A 2 mm lever wire has to drive a flat plywood arm with 0.52 N m in a mini drill press, and this piece joins them. Distances are along the wire from the column's midplane. The arm is 3 mm thick and centred on the midplane, with a 4 mm hole round the wire and two 2.2 mm holes on a 10 mm circle. The wire has a flat, 0.7 mm from its axis, from 7.8 to 16.8 mm. The column wall's inner face is at 18 mm, the wire's handle lies beyond it, and the arm must not drift towards the wall. Pupils fit it with a screwdriver and a hex key. 5,000 are made each year.

Small threads and a true bore point to free-cutting brass, turned from bar. A flange 14 mm across and 3 mm thick bears on the arm and is tapped for two M2 screws. At 10 mm apart they carry 52 N each. A spigot of 3.9 mm, 2.5 mm long, centres the arm and stays within its thickness.

From the flange a 7.5 mm boss runs on to 16.3 mm from the arm's face. That ends 0.2 mm short of the wall, so the hub itself stops the arm from drifting that way and needs no spacer.

Two M3 set screws press on the flat, 8.3 and 13.3 mm from the arm. At the flat's edge, 0.7 mm off centre, they share about 740 N. I put them towards the wall to leave little free wire to twist. A 3 mm screw on the flat ends just inside the boss. The bore is 2.05 mm, to slide over the wire.

The part in build123d (millimetres):

```python
"""Feed hub. z = 0 is the face that bears on the feed arm. The spigot centres the arm, and the boss ends against the near wall"""

from math import radians, tan
from build123d import *

PLY = 3  # sanded laser ply, for the arm and the column's walls
COLUMN_W = 42
COLLAR_BORE = 2.05
EDGE = 0.3  # lead-ins and broken edges
LEVER_PLAY = 0.2  # between the wall and the hub
HUB_D = 14
HUB_FLANGE = 3
HUB_BOSS = 7.5
HUB_SPIGOT = 3.9
HUB_SPIGOT_L = 2.5
HUB_L = COLUMN_W / 2 - PLY - LEVER_PLAY - PLY / 2  # from the feed arm to the near wall
HUB_PCD = 10
HUB_BOLT = 2
HUB_SCREWS = (HUB_L - 3, HUB_L - 8)  # close to the handle, so that little of the wire twists
HUB_TAP_PAST, HUB_DRILL_PAST = 0.8, 1.6  # beyond the hub's axis
SET_SCREW = 3
SET_SCREW_PITCH = 0.5
POINT_ANGLE = 118
POINT_SLOPE = 1 / tan(radians(POINT_ANGLE / 2))
BASED = (Align.CENTER, Align.CENTER, Align.MIN)
HUNG = (Align.CENTER, Align.CENTER, Align.MAX)


def cross_tapping(thread, pitch, tap_past, drill_past):
    """Half the section of a tapped hole that comes in along x and runs on past the bore."""
    core = (thread - pitch) / 2
    with BuildSketch() as section:
        Polygon((HUB_D, 0), (HUB_D, thread / 2), (-tap_past, thread / 2), (-tap_past, core), (-drill_past, core),
                (-drill_past - core * POINT_SLOPE, 0), align=None)
    return section.sketch


with BuildPart() as hub:
    Cylinder(HUB_D / 2, HUB_FLANGE, align=BASED)
    Cylinder(HUB_BOSS / 2, HUB_L, align=BASED)
    Cylinder(HUB_SPIGOT / 2, HUB_SPIGOT_L, align=HUNG)
    Hole(COLLAR_BORE / 2)
    rims = hub.edges().filter_by(GeomType.CIRCLE)
    chamfer(rims.group_by(Axis.Z)[0] + rims.group_by(Axis.Z)[-1] + rims.group_by(SortBy.RADIUS)[-1], EDGE)
    with GridLocations(0, HUB_PCD, 1, 2):
        Hole(HUB_BOLT / 2)
    for z in HUB_SCREWS:
        revolve(Pos(0, 0, z) * cross_tapping(SET_SCREW, SET_SCREW_PITCH, HUB_TAP_PAST, HUB_DRILL_PAST), Axis((0, 0, z), (1, 0, 0)), mode=Mode.SUBTRACT)

result = hub.part
```
